This piece ends a bicycle's right seatstay, which must part from its dropout to let an endless belt pass. Measure down from the stay's square-cut end and across from its middle plane. The stay is a 32 × 20 mm aluminium tube, with 8 mm corners and a 2 mm wall, turned 20 degrees from fore-and-aft. The frame is welded, then heat-treated. The dropout's edge lies 32 mm down, and 8 mm above that edge must stay free. A removable link, 7 mm thick and 34 mm wide, bridges the gap on the wheel side. Its back lies 5 mm from the middle plane and its top 7 mm down. Its two upper 6.6 mm holes are 15 mm down and 17 mm apart, for M6 × 16 screws put in from the wheel side. The load along the stay is about 1.3 kN, shocks included. It sees salt and rain. Make 3,000 yearly.

The stay is an aluminium weldment, so I use 6061 and let the piece be welded and aged with it. Its shape is the same all along, so it is sawn in 34 mm lengths from a bar of that section, then drilled, tapped and tumbled.

The top is a cap of 34 × 24 mm. That is enough for the turned tube's wall to land on it all round, with 0.6 mm overhanging at two corners, and be welded. Below it a tongue runs down to 24 mm and leaves the 8 mm gap free. The tongue's wheel-side face lies 5 mm from the middle plane, so the link beds flat on it, and the 6 mm thick cap clears the link's top by 1 mm.

The tongue is 14 mm thick. An M6 × 16 screw reaches 9 mm into it past the link, one and a half diameters of thread. If the two screws carried 1.3 kN in shear alone, they would see about 32 MPa.

The part in OpenSCAD (millimetres):

```openscad
// Stay end.

$fn = 96;

SPLIT_LONG = 34;
SPLIT_CAP = 6;
SPLIT_AT = -28;
SPLIT_GAP = 8;  // a link bridges the gap that lets the belt in
SPLIT_LAP = 17;
SPLIT_PITCH = 17;
SLIDER_T = 7;
DROPOUT_T = 10;

SPLIT_ROW = [for (x = [-SPLIT_PITCH / 2, SPLIT_PITCH / 2]) [x, SPLIT_AT + (SPLIT_GAP + SPLIT_LAP + 1) / 2]];
SPLIT_FACE = DROPOUT_T / 2;
LINK_FACE = DROPOUT_T / 2 + SLIDER_T;
SPLIT_HIGH = SPLIT_AT + SPLIT_GAP / 2;
STAY_END_SECTION = [
    [-LINK_FACE, 0],
    [-LINK_FACE, -5],
    [-9, -8],
    [-9, SPLIT_HIGH],
    [SPLIT_FACE, SPLIT_HIGH],
    [SPLIT_FACE, -SPLIT_CAP],
    [LINK_FACE, -SPLIT_CAP],
    [LINK_FACE, 0]
];

eps = 0.01;

difference() {
    rotate([90, 0, 90])
        linear_extrude(SPLIT_LONG, center = true)
            polygon(STAY_END_SECTION);

    for (p = SPLIT_ROW)
        translate([p[0], SPLIT_FACE + eps, p[1]])
            rotate([90, 0, 0])
                cylinder(d = 6, h = SPLIT_FACE + 9 + 2 * eps);
}
```
